This is the finger grip of a clamp screw that fixes the lean of a dressing mirror, turned to 1.5 N m by hand about once a week. It must be fast on a 6 mm steel stud whose hexagonal head, 8 mm across flats and 3 thick, is centred 9.5 mm out from the post's outer face, and it must press on that wooden face round a 6.5 mm hole. There is room for 55 mm outward from the post, it is in plain view beside natural wood, and 40,000 are made yearly.

At 40,000 a year, zinc die casting over the stud makes grip, collar and joint in one shot. The stud's hexagon is buried in a 12 mm bead, with about 1 mm of zinc over its corners, so torque passes by shape and not by adhesion.

The grip is an oval ring of 5 mm round wire, 33.5 mm wide, running through the bead. Thumb and finger press about 28.5 mm apart, so 1.5 N m takes 53 N from each. The head stands 32 mm out from the post.

A 15 mm collar spreads the clamp load on the wood and steps down to an 8.5 mm neck. The die parts in the ring's plane, where round sections release by themselves; the collar's flat faces are coned by 0.15 mm to do the same. It is tumbled and plated antique brass.

The model, in CadQuery:

```python
"""Ring."""

import math

import cadquery as cq

PIVOT_CLEAR = 6.5
RING_W, RING_H, RING_WIRE, RING_OFF = 27, 33.5, 5, 18.5
COLLAR_D, COLLAR_T, STEP_D, STEP_T, NECK_D, BEAD_D, BEAD_OFF = 15, 1.5, 11, 3.5, 8.5, 12, 9.5
COLLAR_DRAFT = 0.15  # the collar's faces are slightly coned to leave the die
STUD_D = 6
STUD_AF = 8
STUD_HEAD = 3


def make_stud():
    shank = cq.Workplane("XY").circle(STUD_D / 2).extrude(BEAD_OFF)
    head = (
        cq.Workplane("XY", origin=(0, 0, BEAD_OFF))
        .polygon(6, STUD_AF / math.cos(math.pi / 6))  # keys into the zinc
        .extrude(STUD_HEAD / 2, both=True)
    )
    return shank.union(head)


def ring_head():
    x_radius, z_radius = (RING_H - RING_WIRE) / 2, (RING_W - RING_WIRE) / 2
    oval = (
        cq.Workplane("XZ")
        .moveTo(0, RING_OFF)
        .ellipseArc(x_radius, z_radius, -90, 90, startAtCurrent=False)
    )
    wire = (
        cq.Workplane(cq.Plane(origin=(0, 0, RING_OFF - z_radius), xDir=(0, 0, 1), normal=(1, 0, 0)))
        .circle(RING_WIRE / 2)
        .sweep(oval)
        .mirror("YZ", union=True)
    )

    collar, step, neck = COLLAR_D / 2, STEP_D / 2, NECK_D / 2
    rims = [(collar, COLLAR_T), (step, STEP_T)]
    profile = (
        cq.Sketch()
        .polygon([
            (0, 0), (PIVOT_CLEAR / 2, 0), (collar, COLLAR_DRAFT), rims[0],
            (step, COLLAR_T + COLLAR_DRAFT), rims[1],
            (neck, STEP_T + COLLAR_DRAFT), (neck, BEAD_OFF), (0, BEAD_OFF), (0, 0),
        ])
        .vertices(
            cq.selectors.NearestToPointSelector((*rims[0], 0))
            + cq.selectors.NearestToPointSelector((*rims[1], 0))
        )
        .fillet(0.9)
    )
    hub = cq.Workplane("XZ").placeSketch(profile).revolve(360, (0, 0, 0), (0, 1, 0))
    bead = cq.Workplane("XY", origin=(0, 0, BEAD_OFF)).sphere(BEAD_D / 2)
    return hub.union(bead).union(wire)


result = ring_head().cut(make_stud())
```
